A toy astronaut's helmet is a hollow ball with a headset cap on each side. This is that cap, in yellow; 200,000 are needed a year.

Measured from the ball's centre:
- The ball has an outside radius of 52 mm and a 1.7 mm wall. It is parted by an upright plane that contains the cap's axis.
- The cap fills a round opening of 30.2 mm.
- Inside, 16.2 mm above and below the axis, stand ribs 1.3 mm thick. Each has a notch 6.2 mm wide, centred on the parting plane, with its floor 45.5 mm from the centre.
- Closing the ball's halves must hold the cap, so that it neither turns nor comes out when a child fingers it.
- It stands clearly proud of the ball and shows no joint or gate mark.
- Indoor use; no rated load.

The two notches and the ball's wall can do all the holding, so the cap needs no screw or cement. It is a moulded ABS cup, 30 mm across at its rim, which leaves 0.1 mm all round in the opening.

Two tabs, 6 mm wide and 1.4 mm thick, reach to 17.5 mm from the axis. They lie in the notches, which stop them turning and moving inward. The ball's inner surface lies just outside their tips and stops them coming out.

The cup is 12.2 mm high from rim to raised ring, so it ends 57.8 mm from the ball's centre, well proud of the surface. Its back is hollow and its side wall 1.4 mm thick, to avoid sink marks on the glossy face. The side has about 1° of draft toward the face. The mould parts at the rim and the gate sits on a tab, so both marks vanish inside the helmet. A ring, a groove and a low button shape the face.

The part in build123d (millimetres):

```python
"""The headset cap. Its rim lies on z = 0, 45.6 mm from the ball's centre; z points outward along the cap's axis, and y is upright."""

from build123d import *

THIN = 1.4  # wall and tabs
EAR_D, EAR_X, EAR_TAB = 30, (45.6, 56, 57.8), (17.5, 3)  # inner rim, face, ring; reach and half width of its tabs


def turned(profile, plane=Plane.XY):
    """A profile (r, z) turned about the plane's normal; a corner (r, z, radius) is rounded."""
    with BuildPart() as body:
        with BuildSketch(Plane.XZ) as section:
            Polygon(*(p[:2] for p in profile), align=None)
            for r, z, radius in (p for p in profile if len(p) == 3):
                fillet(section.vertices().sort_by_distance((r, z))[0], radius)
        revolve(axis=Axis.Z)
    return body.solid().moved(plane.location)


r, (rim, face, ring), (reach, half) = EAR_D / 2, [x - EAR_X[0] for x in EAR_X], EAR_TAB
outside = [(r, 0), (r - 0.2, face, 2.6), (9.6, face + 0.3), (9.2, ring, 0.7), (6.8, ring, 0.5), (6.2, ring - 1), (5.2, ring - 1), (4.4, ring - 0.3, 1), (0, ring - 0.1)]
with BuildPart() as ear:
    add(turned([*outside, (0, ring - 2.2), (7.8, ring - 2.2), (8.6, face - 1.2), (r - 0.2 - THIN, face - THIN, 1.3), (r - THIN, 0)]))
    with Locations((0, (r - 1 + reach) / 2, THIN / 2), (0, -(r - 1 + reach) / 2, THIN / 2)):
        Box(2 * half, reach - r + 1, THIN)

result = ear.part
```
